Insulator that carries the seven contacts of a Type 2 charging socket. Depths run inward from the rim; x and y from the socket's axis.
- Positions: power (0, 0), (±16, 0), (±8, -13.9); signal (±8, 11.2). Standard tubes 13.8 and 9.3 mm, starting 8 deep; plug pins 6 and 3 mm.
- Contacts, power/signal: 8.2/5 mm diameter from 10 deep, fingers opening 0.2/0.12 mm a side; collars 11/7.2 mm, front face 35 deep; behind them 9/5 mm seats with 1.5 mm O-rings.
- Housing: well of radius 25.9, flat 18.9 above the axis, ending 35.5 deep. Its ridge, 0.4 to 1.8 mm outside the well and 0.85 high, presses a seal 1.5 thick.
- A retainer closes the back at 39 deep.
- Four 3.5 mm screws, 33.5 from the axis, 40° above and 25° below horizontal.
- 100 N push; 32 A contacts, warm; outdoors.

Seven contacts must stay in position to a few tenths while the socket is warm, so I choose glass-filled PBT V0, injection moulded. The part is a 3.5 mm plate with seven tubes, all formed in the opening direction.

The tubes taper by 0.55 degrees about their standard diameters. Each bore leaves the contact's fingers about 0.45 mm a side at the tips, at least twice what they open. At the front a 1.6 mm end wall remains, with holes 1.2 mm larger than the plug's pins at the face, narrowing inward to guide them.

From behind, each contact enters until its collar meets a step at 35 mm. The wider bore there leaves the O-ring 1.2 mm, a squeeze of 20%, and its mouth is chamfered so that the ring slips in.

A groove 2 mm deep around the plate holds the seal. The ridge leaves it 1.15 mm, so it is pressed by 23%.

The model, in CadQuery:

```python
"""Socket body."""

from math import cos, radians, sin, sqrt, tan
import cadquery as cq

DRAFT = 0.6
CLEAR = 4
WELL_R = 25.9
WELL_FLAT = 18.9
WELL_DEPTH = 35.5
TUBE_TOP = 8
POWER = {"PE": (0, 0), "N": (16, 0), "L1": (-16, 0), "L2": (-8, -13.9), "L3": (8, -13.9)}
SIGNAL = {"CP": (8, 11.2), "PP": (-8, 11.2)}
POWER_SLEEVE = dict(tube=13.8, pin=6, d=8.2, seal=9)
SIGNAL_SLEEVE = dict(tube=9.3, pin=3, d=5, seal=5)
SLEEVE_TOP = 10
COLLAR_AT = 25
CORD = 1.5
GLAND = 1.2
PLATE_BACK = 39
SOCKET_SCREWS = [(s * 33.5 * cos(radians(a)), 33.5 * sin(radians(a))) for a in (40, -25) for s in (-1, 1)]


def dee(by, ears=0):
    """The outline of the Type 2 well, grown all round, with or without ears for the socket's screws."""
    r, flat = WELL_R + by, WELL_FLAT + by
    x = sqrt(r**2 - flat**2)
    sketch = (
        cq.Sketch()
        .segment((x, flat), (-x, flat))
        .arc((-x, flat), (0, -r), (x, flat))
        .assemble()
        .vertices()
        .fillet(3 + by)
        .reset()
    )
    if ears:
        sketch = sketch.push(SOCKET_SCREWS).circle(ears).reset().clean()
    return sketch


def pad(d, start, end, spots, draft=DRAFT):
    """Round pads from one height to another, narrowing by the draft, at each place."""
    height = abs(end - start)
    cone = cq.Solid.makeCone(
        d / 2, d / 2 - height * tan(radians(draft)), height, dir=cq.Vector(0, 0, end - start)
    )
    return cq.Workplane(origin=(0, 0, start)).pushPoints(list(spots)).eachpoint(lambda loc: cone.moved(loc))


body = (
    cq.Workplane(origin=(0, 0, -PLATE_BACK))
    .placeSketch(dee(3.8, ears=5))
    .extrude(PLATE_BACK - WELL_DEPTH, taper=DRAFT)
)

groove_floor = cq.Workplane(origin=(0, 0, -WELL_DEPTH - 2))
groove = groove_floor.placeSketch(dee(2.3)).extrude(2).cut(groove_floor.placeSketch(dee(-0.1)).extrude(2))
body = body.cut(groove)

for size, spots in ((POWER_SLEEVE, POWER.values()), (SIGNAL_SLEEVE, SIGNAL.values())):
    body = (
        body.union(pad(size["tube"] + 0.25, -WELL_DEPTH, -TUBE_TOP, spots, 0.55))
        .cut(pad(size["d"] + 1.45, -PLATE_BACK, 0.4 - SLEEVE_TOP, spots, 0.55))
        .cut(pad(size["seal"] + 2 * GLAND, -PLATE_BACK, -SLEEVE_TOP - COLLAR_AT, spots))
        .cut(pad(size["seal"] + 2 * CORD, -PLATE_BACK, 0.7 - PLATE_BACK, spots, 30))  # the O-ring's lead-in
        .cut(pad(size["pin"] + 1.2, -TUBE_TOP, -SLEEVE_TOP, spots, 10))
    )

screw_holes = (
    cq.Workplane(origin=(0, 0, -PLATE_BACK))
    .pushPoints(SOCKET_SCREWS)
    .circle(CLEAR / 2)
    .extrude(PLATE_BACK - WELL_DEPTH)
)

result = body.cut(screw_holes)
```
